The lens nearest the specimen in a microscope objective needs a carrier that also closes the nose against dust and cleaning alcohol. Measure from its rear face, which rests on another carrier with a 21.6 mm spigot rising 3 mm. It fits a 24 mm honed bore with 0.005 mm of play. A threaded ring, 21 mm inside, bears on it at height 6.5 with 100 N and reaches up to 9.5. The lens is 16 mm across with 14.4 mm clear; its convex front face has a 35.7 mm radius and its apex at 15.1, and its rim starts at 12.9. An outer shell surrounds the nose: its inside narrows from 25.5 mm at height 10 to 18.4 at 15.1 and 14.4 at 15.5. The gap between the two is sealed later, and they must not touch. The lens axis must be true to the rim within 0.002 mm. One per objective, 2,000 a year.

The clamp bears at 6.5 mm but the lens sits near 14, so the cell is a short flange with a long nose. The flange rim is 23.995 mm. The nose is 20.4 mm, which passes through the clamp ring with 0.3 mm to spare all round and gives the centring chuck its hold.

It is turned from free-cutting brass and blackened. Rim and faces are finish-cut after the lens is bonded, so the 16.1 mm pocket need not centre the glass.

The lens goes in from the rear, through an 18.4 mm well that leaves 1 mm of nose wall, and rests on a seat round the 14.4 mm opening. Its rim stands 0.4 mm into the well for the adhesive. Clamping force stays in the flange, away from the glass.

Near the tip the outside tapers to follow the shell. Its end face stays 0.15 mm below the shell's lip, a gap for the sealant. A 22 mm recess at the rear clears the neighbour's spigot.

The part in OpenSCAD (millimetres):

```openscad
// Front cell, drawn with its rear face at height 0. CELL_REAR, CELL_FRONT and the heights named _Z
// are measured from the objective's mounting shoulder, 35.5 mm behind that face.

$fn = 96;
eps = 0.01;

PARFOCAL = 60;
WORKING_DISTANCE = 8.5;
TIP_Z = PARFOCAL - WORKING_DISTANCE;
EDGE = 0.2;  // broken edges
BORE_D = 24;  // honed bore for the cells
OPENING_D = 14.4;
LIP_Z = TIP_Z - 0.5;  // underside of the lip round the opening
HOLLOW_D = 18.4;  // top of the inside cone
HOLLOW_Z = 50.6;

// Front lens, S-FTM16 593353
LENS_D = 16;
LENS_CLEAR = OPENING_D;
LENS_Z = 47.4;
LENS_RADII = [32.5, -35.7];
LENS_THICKNESS = 3.2;

CELL_D = BORE_D - 0.005;  // matched to the gauged bore
BOND_PLAY = 0.1;  // adhesive round a lens, on the diameter
SPIGOT_D = 21.6;
SPIGOT_H = 3;
RECESS_D = SPIGOT_D + 0.4;  // round the spigot of the cell behind
RECESS_H = SPIGOT_H + 0.5;
CELL_REAR = 35.5;
CELL_FRONT = 42;
WELL_D = 18.4;
WELL_H = 13.3;
SEAL_GAP = 0.15;  // black sealant between the front cell's nose and the sleeve's lip
NOSE_D = 20.4;  // the front cell's spigot, and the height where it begins to narrow
NOSE_Z = 48.8;
NOSE = [
    [OPENING_D, LIP_Z - SEAL_GAP - CELL_REAR],
    [HOLLOW_D, HOLLOW_Z - SEAL_GAP - CELL_REAR],
    [NOSE_D, NOSE_Z - CELL_REAR]
];

// Height of a lens face at diameter d above its vertex.
function sag(radius, d) = radius - sign(radius) * sqrt(pow(radius, 2) - pow(d, 2) / 4);

// Where the front face of the lens rests, above the rear face of the cell.
seat_height = LENS_Z + LENS_THICKNESS + sag(LENS_RADII[1], LENS_CLEAR) - CELL_REAR;

height = CELL_FRONT - CELL_REAR;

// Half section of a round piece, from its corners as [diameter, height].
module section(corners) {
    polygon([for (c = corners) [c[0] / 2, c[1]]]);
}

// Half section of a plain ring.
module band(inner, outer, low, high) {
    section([[inner, low], [outer, low], [outer, high], [inner, high]]);
}

// Half section of the cell's body, with its outer rims chamfered.
module body() {
    section([
        [OPENING_D, 0],
        [CELL_D - 2 * EDGE, 0],
        [CELL_D, EDGE],
        [CELL_D, height - EDGE],
        [CELL_D - 2 * EDGE, height],
        [OPENING_D, height]
    ]);
}

// Half section of the adhesive well and the pocket for the lens, open to the rear and ending at the seat.
module lens_room() {
    band(0, WELL_D, -eps, WELL_H);
    band(0, LENS_D + BOND_PLAY, -eps, seat_height);
}

rotate_extrude()
difference() {
    union() {
        body();
        section(concat([[OPENING_D, 0]], NOSE, [[NOSE_D, 0]]));
    }
    lens_room();
    band(0, RECESS_D, -eps, RECESS_H);
}
```
